- Role: an arbor with teeth, used at two stations of a gear train that slows a shutter. Each station drives the next faster.
- Datum: the deck's face. A bridge lies 4.25 mm above it and is 0.5 mm thick; both have 0.8 mm bearing holes.
- Station 1: driven by a 57-tooth sector, 3.4 to 4.2 mm up, at 9.6 mm centres. Carries a wheel at 0.25 to 1.05 mm.
- Station 2: driven by that wheel, 25 teeth, at 4.8 mm centres. Carries its own wheel at 1.2 to 2.0 mm.
- Drivers: module 0.3, 20°, profile shift -0.5. Carried wheels have 1.4 mm bores.
- Steps wanted: about 8 and 3.6 to 1.
- Every exposure but the shortest brings a blow, estimated at 30 mJ for the whole train. Pivots get watch oil.
- 2,000 a year.

Both centre distances fit seven teeth at module 0.3: (57 + 7) × 0.15 = 9.6 mm and (25 + 7) × 0.15 = 4.8 mm. The steps are then 8.1 and 3.6 to 1.

So few teeth would be badly undercut, so they get a profile shift of +0.5, which matches the drivers. I turn their tips down to 2.84 mm diameter, to keep a land on each.

The teeth are 1 mm wide and sit 0.15 mm from one end of the arbor. Upright, they reach the sector; upside down, they reach the low wheel. One part thus serves both stations.

The arbor is 4.15 mm long between shoulders, with 0.1 mm of end play, and 1.425 mm thick to hold a wheel by press fit. The pivots are 0.75 mm. It is turned and hobbed from 420 stainless steel, then hardened and tempered to about 50 HRC, because of the blows; tooth life still needs a test.

CAD program (CadQuery, mm):

```python
"""End pinion, upright as at station 1; z = 0 is the lower pivot's end, 0.5 mm below the deck's face."""

import cadquery as cq
from math import acos, cos, degrees, radians, sin, tan


def at(r, angle):
    return r * cos(radians(angle)), r * sin(radians(angle))


TIGHT = 0.025
PLAY = 0.05
MODULE, SHIFT, BACKLASH = 0.3, 0.5, 0.04  # the finest hob
PINION_R = 1.42  # the pinions are topped, so that their teeth keep a land
PINION_TEETH = 7
ARBOR_D = 1.4
PIVOT_D = 0.8
ARBOR_L = 4.15
PIVOT_L = 0.55
PINION_W = 1
END_PINION = 3


def gear(plane, teeth, shift, tip):
    """Involute teeth, one of them on +x."""
    pitch = MODULE * teeth / 2
    base, root = pitch * cos(radians(20)), pitch + MODULE * (shift - 1.25)
    low = max(base, root + 0.05)
    mid = (low + tip) / 2

    def inv(r):
        angle = acos(min(1, base / r))
        return degrees(tan(angle) - angle)

    def half(r):
        thickening = (shift * MODULE * tan(radians(20)) - BACKLASH / 2) / pitch
        return 90 / teeth + degrees(thickening) + inv(pitch) - inv(r)

    profile = plane.moveTo(*at(root, -half(root)))
    for k in range(teeth):
        angle = k * 360 / teeth
        a, b, c, d = [at(r, angle - half(r)) for r in (root, low, mid, tip)]
        e, f, g, h = [at(r, angle + half(r)) for r in (tip, mid, low, root)]
        if k:
            profile = profile.lineTo(*a)
        profile = (
            profile.lineTo(*b)
            .threePointArc(c, d)
            .lineTo(*e)
            .threePointArc(f, g)
            .lineTo(*h)
        )
    return profile.close()


z = END_PINION

pivots = cq.Workplane("XY").circle((PIVOT_D - PLAY) / 2).extrude(ARBOR_L + 2 * PIVOT_L)
arbor = (
    cq.Workplane("XY", origin=(0, 0, PIVOT_L))
    .circle((ARBOR_D + TIGHT) / 2)
    .extrude(ARBOR_L)
)
teeth = gear(
    cq.Workplane("XY", origin=(0, 0, PIVOT_L + z)), PINION_TEETH, SHIFT, PINION_R
).extrude(PINION_W)

result = pivots.union(arbor).union(teeth)
```
